A 20 kg router spindle with a smooth round jacket, 125 mm across, is gripped by two split clamps, one above the other at 99 mm pitch. This part is the removable front half of a clamp. The fixed rear half is 160 mm wide; its face lies 1 mm behind the spindle's axis and has four M6 threads, 71 mm to either side of the axis and 50 mm apart in height. Cutting at full power pulls the lower clamp's front half forward with up to 2.5 kN. It must hold the jacket without denting it, and come off from the front to change the spindle. A sheet cover leaves 103 mm in front of the axis and 107 mm to each side. Make 400 a year.

To grip a thin jacket without denting it, the cap should touch it over a long, true bore. I make it 80 mm high, which leaves 19 mm between the clamps, and finish the 125 mm bore in one pass.

It is milled from 6061 bar, light enough for a part that rides on the moving head. The wall round the bore is 11 mm. Half of 2.5 kN on each side gives 1250 / (11 × 80) = 1.4 MPa, so the wall is there to stay round under the screws.

The cap stops 1 mm short of the axis. With the rear half that leaves a 2 mm gap, so the screws squeeze the spindle before the faces can meet.

Ears 41 mm deep take four M6 x 55 screws from the front, with 12 mm in the thread. Fillets of 10.5 mm join ears and wall. The front ends 73.5 mm from the axis, well inside the cover.

CAD program (build123d, mm):

```python
"""Clamp cap."""

from build123d import *

CLEAR = {3: 3.4, 4: 4.5, 5: 5.5, 6: 6.6, 8: 9, 10: 11, 12: 13.5}
SPINDLE_D = 125
CLAMP_W, CLAMP_H, CLAMP_WALL, CLAMP_EAR, CLAMP_GAP = 160, 80, 11, 42, 2
CLAMP_SCREWS = [(side * 71, up) for side in (-1, 1) for up in (15, 65)]
CLAMP_FILLET = 10.5
EAST, WEST, BACK, FRONT, UP, DOWN = (Vector(v) for v in ((1, 0, 0), (-1, 0, 0), (0, 1, 0), (0, -1, 0), (0, 0, 1), (0, 0, -1)))


def rod(points, way, d, length, mode=Mode.ADD):
    """Cylinders that start at the points and run along way."""
    with Locations(*[Plane(p, z_dir=way).location for p in points]):
        Cylinder(d / 2, length, align=(Align.CENTER, Align.CENTER, Align.MIN), mode=mode)


def drill(points, way, d, depth):
    rod(points, way, d, depth, Mode.SUBTRACT)


with BuildPart() as cap:
    with BuildSketch() as outline:
        Circle(SPINDLE_D / 2 + CLAMP_WALL)
        Rectangle(CLAMP_W, 2 * CLAMP_EAR)
        fillet([corner for corner in outline.vertices() if abs(corner.X) < SPINDLE_D / 2], CLAMP_FILLET)
        Circle(SPINDLE_D / 2, mode=Mode.SUBTRACT)
        split(bisect_by=Plane.XZ.offset(CLAMP_GAP / 2))
    extrude(amount=CLAMP_H)
    drill([(u, -CLAMP_GAP / 2, v) for u, v in CLAMP_SCREWS], FRONT, CLEAR[6], CLAMP_EAR)

result = cap.part
```
